The front hood of a slope mower needs its main sheet: top and both sides in one. Yearly need: 150.

Datum is the middle of the top rear edge, 5 mm ahead of the roll bar. There the inside has a half width of 310 at the top, 401 at 128 below and 440 at 490 below. From 47 to 465 below, this is also the roll bar's outline, which widens to 395 at the top. The top falls 0.42 mm for each mm forward. The fenders lie 481 below the datum at the rear, 540 below at 280 forward and 505 below at 400 forward. Separate front sheets are welded on: a brow 610 forward on the midline, which reaches back to about 330 forward at the upper folds, and a nose from 400 forward at the fenders.

One latch keeper a side sits about 50 forward and 343 down, on an M6 clinch nut. A lifting handle needs two M8 bolts at 150 centres on the midline. A lamp lead passes the rear edge 135 to the right.

The hood must let in much cooling air through slotted inserts bonded inside with a 12 mm lap, and give access to a fuel cap 160 forward and 137 left. Branches strike it.

The section stays the same along the sloping top, so all the folds are parallel. One laser-cut blank of 2 mm DC01 then needs four straight bends on a press brake, two on each side, with a 25 mm inside radius. A pressed hood would need its own tool for 150 sheets a year.

Seven windows admit air: four in the top beside the midline, one further forward and one in each side. Their corners are rounded by 14 or 18 mm. The left upper window lies over the fuel cap. Strips of whole sheet remain between the windows to carry the handle and the bonded inserts.

The handle's 9 mm holes are 90 and 240 mm down the slope. Each side has an 8.7 mm hole for the keeper's clinch nut, and a small notch in the rear edge passes the lamp lead. The lower edge runs 3 mm above the fenders and takes a bought push-on rubber trim, 3 mm thick under the edge, which closes the bay and bears the hood. A bare edge 1 mm above the fenders would not keep the hood from rubbing: the latches draw it down, and behind the nose nothing else bears it. The trim comes in two lengths a side, with 20 mm left open between them at the fender's lowest point, 280 forward, to let rain out. The nose's designer is asked to raise that sheet's rear lower corners by 2 mm, to meet this edge.

The model, in CadQuery:

```python
"""Hood shell.

x runs forward, y to the machine's left, z up from the ground; the brief's datum lies at (570, 0, 1050)."""

import math
import cadquery as cq

HANDS = {"right": -1, "left": 1}
CLEAR = {3: 3.2, 4: 4.5, 6: 6.6, 8: 9, 10: 11, 12: 13.5, 16: 17.5}  # clearance holes
CLINCH_HOLE = 8.7  # for an M6 clinch nut
DECK_Z = 547
HULL_REAR = -470
LEDGE = [(HULL_REAR, DECK_Z), (-100, DECK_Z), (177, 652), (850, 510), (970, 545)]  # top of the hull sides and fenders
LAMP_AT = (-135, 1081)
SKIN_T = 2
SKIN_R = 25
HEM_GAP = 3  # from the fenders to the lower edge, filled by the rubber trim that the hood rests on
SIDE_Y, SIDE_Z, SIDE_LEAN = 440, 560, 0.108  # the hood's side: y at that height, and its lean
CREASE_Z, CROWN = 922, (310, 1050)
HOOD_REAR = 570
HOOD_SLOPE = 0.42
BROW, BROW_SLOPE, BROW_Y, CHEEK_FALL = 1180, 36, 215, 0.75
NOSE_CORNER = (970, 422)
NOSE = (1270, 150)
NOSE_Z = 550
SIDE_VENT = [(80, 72), (228, 42), (246, 128), (76, 245)]
TOP_VENTS = {"upper": [(95, 45), (265, 55), (225, 235), (100, 170)], "middle": [(345, 30), (465, 100), (455, 235), (335, 255)]}
NOSE_VENT = [(515, -205), (600, -165), (600, 165), (515, 205)]
HANDLE_SPAN = 150
HOOD_HANDLE = 165
LATCH_L = 125
LATCH_FOOT = 22
TAB_OFF = 8
LATCHES = {"door rear": (-45, 3), "door front": (475, 12), "hood": (590, 12)}  # x on the fender, lean


def polar(r, angle, at=(0, 0)):
    return at[0] + r * math.cos(math.radians(angle)), at[1] + r * math.sin(math.radians(angle))


def heading(a, b):
    return math.degrees(math.atan2(b[1] - a[1], b[0] - a[0]))


def rect(x0, y0, x1, y1):
    return [(x0, y0), (x1, y0), (x1, y1), (x0, y1)]


def symmetric(half):
    """The corners of one half, from its foot to the middle, and their mirror image."""
    return [*half, *((-x, y) for x, y in reversed(half))]


def outline(corners, r, which=None):
    """A sketch of a polygon with its corners, or those selected, rounded."""
    return cq.Sketch().polygon([*corners, corners[0]]).vertices(which).fillet(r).reset()


def on_line(line, x):
    """Height of a line of points at x."""
    a, b = next((a, b) for a, b in zip(line, line[1:]) if a[0] <= x <= b[0])
    return a[1] + (b[1] - a[1]) * (x - a[0]) / (b[0] - a[0])


def side_y(z):
    return SIDE_Y - SIDE_LEAN * (z - SIDE_Z)


HOOD_HALF = [(side_y(380), 380), (side_y(CREASE_Z), CREASE_Z), CROWN]  # inside of the hood at its rear edge: half width and height
HOOD_TOP = cq.Plane(origin=(HOOD_REAR, 0, CROWN[1]), xDir=(1, 0, -HOOD_SLOPE), normal=(HOOD_SLOPE, 0, 1))


def facet(side):
    """The inner face of the hood's side: x forward, y up; z is outward on the right, inward on the left."""
    taper = SIDE_LEAN * HOOD_SLOPE
    return cq.Plane(origin=(HOOD_REAR, side * SIDE_Y, SIDE_Z), xDir=(1, -side * taper, 0), normal=(-side * taper, -1, -side * SIDE_LEAN))


def latch_foot(name):
    """Where a latch's foot screw lies on its facet."""
    (x, lean), hood = LATCHES[name], name == "hood"
    z = on_line(LEDGE, x)
    ground = (x - HOOD_REAR * hood, (z + 0.1 - SIDE_Z - SIDE_LEAN * TAB_OFF) * math.hypot(1, SIDE_LEAN))
    return polar(LATCH_FOOT, 90 - lean, ground)


def latch_keeper(name):
    return polar(LATCH_L, 90 - LATCHES[name][1], latch_foot(name))


def form(origin, direction, half):
    """The room under a folded sheet that runs in a direction."""
    plane = cq.Plane(origin=origin, xDir=(0, 1, 0), normal=direction)
    return cq.Workplane(plane).workplane(offset=-1200).placeSketch(outline(symmetric(half), SKIN_R, "not <Y")).extrude(2400)


def hood_sheet():
    """The folded sheet between the brow, the nose and the hem, with square edges."""
    upright_scale = 1 / math.hypot(1, HOOD_SLOPE)
    fall = polar(1, -BROW_SLOPE)
    shell_room = form((HOOD_REAR, 0, CROWN[1]), (1, 0, -HOOD_SLOPE), [(y, (z - CROWN[1]) * upright_scale) for y, z in HOOD_HALF])
    brow_room = form((BROW, 0, CROWN[1] - HOOD_SLOPE * (BROW - HOOD_REAR)), (fall[0], 0, fall[1]), [(BROW_Y + 1000, -1000 * CHEEK_FALL), (BROW_Y, 0)])
    nose_room = form((0, 0, NOSE_Z), (0, 0, -1), [polar(1200, heading(NOSE, NOSE_CORNER), NOSE)[::-1], NOSE[::-1]])

    hem = [(HOOD_REAR, on_line(LEDGE, HOOD_REAR) + HEM_GAP), *((x, z + HEM_GAP) for x, z in LEDGE[3:]), (NOSE[0] + 50, NOSE_Z), (NOSE[0] + 50, 1200), (HOOD_REAR, 1200)]
    hem_room = cq.Workplane("XZ").workplane(offset=-1200).polyline(hem).close().extrude(2400)

    room = shell_room.intersect(brow_room).intersect(nose_room).intersect(hem_room)
    # the inner skin is the faces that run along the hood's slope
    skin = room.faces().filter(lambda f: abs(f.normalAt().dot(HOOD_TOP.xDir)) < 1e-6)
    panels = [face.thicken(SKIN_T) for face in skin.vals()]
    return cq.Workplane(obj=panels[0].fuse(*panels[1:]).clean())


def mirrored(corners):
    return [(x, -y) for x, y in reversed(corners)]


windows = [w for vent in TOP_VENTS.values() for w in (vent, mirrored(vent))] + [NOSE_VENT]

shell = hood_sheet()
for w in windows:
    shell = shell.cut(cq.Workplane(HOOD_TOP).placeSketch(outline(w, 14)).extrude(5, both=True))
shell = shell.cut(
    cq.Workplane(HOOD_TOP)
    .pushPoints([(HOOD_HANDLE + s * HANDLE_SPAN / 2, 0) for s in (-1, 1)])
    .circle(CLEAR[8] / 2)
    .extrude(5, both=True)
)

# notch for the lamp's lead
notch = outline(rect(-10, LAMP_AT[0] - 6, 10, LAMP_AT[0] + 6), 4)
shell = shell.cut(cq.Workplane(HOOD_TOP).placeSketch(notch).extrude(5, both=True))

for side in HANDS.values():
    shell = shell.cut(cq.Workplane(facet(side)).placeSketch(outline(SIDE_VENT, 18)).extrude(5, both=True))
    shell = shell.cut(cq.Workplane(facet(side)).pushPoints([latch_keeper("hood")]).circle(CLINCH_HOLE / 2).extrude(5, both=True))

result = shell
```
